A gas-loaded cylinder relieves a robot's shoulder. It pulls with up to 26.2 kN and swings on a pin at each end; both places should take the same part.

Distances from the outer face against which the pin is secured:
- Column end: a 40 mm bore from 0 to 104, then free. On the free length sit a thrust collar, a 28 mm wide bearing and another collar, together 52 mm, which must be kept from sliding off.
- Arm end: a fork with 40 mm bores from 0 to 37 and 83 to 142, then 42 mm clearance to 165. The bearing, at 46 to 74, must be free to float along the pin.
- Both outer faces: 76 mm across, with two M6 threads on a 57 mm circle.
- The bearings have 40 mm bores and slide on by hand.
- The joint rocks all day, in dust.
- 3,000 pins a year.

The column end governs, because there the pin is a cantilever. The load acts 26 mm beyond the bore: 26.2 kN × 26 mm = 681 N m. On a 40 mm pin that is 681,000 / 6,283 = 108 MPa, which is comfortable.

Wear matters more. A bearing that slides on by hand, and at one end floats, can creep on its seat. So the pin is 16MnCr5, turned, case-hardened and ground to 39.99 mm.

It is 163 mm long under the head. A circlip groove begins at 156 mm, just behind the second collar; the arm end doesn't use it. That way one pin fits both places.

The head is 72 mm across and 6 mm thick. Two M6 screws through it stop the pin from turning or walking out, and both are reached from outside.

The part in CadQuery (millimetres):

```python
"""Balancer pin. The outer face that its head lies on is z = 0; distances into the bore run toward -z."""

import cadquery as cq

LEAD = 0.5
RACE = 0.01
CLEAR = {3: 3.4, 4: 4.5, 5: 5.5, 6: 6.6, 8: 9, 10: 11, 12: 13.5, 16: 17.5, 24: 26}
SHAFT_CLIP = {17: (16.2, 1), 30: (28.6, 1.5), 40: (37.5, 1.75)}  # DIN 471: groove, thickness
CLIP_PLAY = 0.1
BALANCER_Y = -240
BRACKET_Y = -110
PIVOT_BEARING = (40, 80, 28)  # 2208: bore, diameter, width
COLLAR = (94, 12)
PIVOT_HALF = PIVOT_BEARING[2] / 2 + COLLAR[1]
PIN_D, PIN_LONG, PIN_HEAD = 40, 163, (72, 6)
PIN_SCREWS = (57, 2, 6)  # circle, count, screw

PIN_CLIP = BALANCER_Y - PIVOT_HALF - BRACKET_Y

shaft = cq.Workplane("XY").circle((PIN_D - RACE) / 2).extrude(-PIN_LONG).faces("<Z").chamfer(LEAD)
head = cq.Workplane("XY").circle(PIN_HEAD[0] / 2).extrude(PIN_HEAD[1]).edges("%CIRCLE").chamfer(LEAD)

# The groove of a circlip that bears on a face and lies on the far side of it.
groove_d, clip_thickness = SHAFT_CLIP[PIN_D]
groove = (
    cq.Workplane("XY", origin=(0, 0, PIN_CLIP))
    .circle(PIN_D)
    .circle(groove_d / 2)
    .extrude(-(clip_thickness + CLIP_PLAY))
)

circle, count, screw = PIN_SCREWS
result = (
    shaft.union(head)
    .cut(groove)
    .copyWorkplane(cq.Workplane("XY", origin=(0, 0, PIN_HEAD[1])))
    .polarArray(circle / 2, 180 / count, 360, count)
    .hole(CLEAR[screw], PIN_HEAD[1] + 1)
)
```
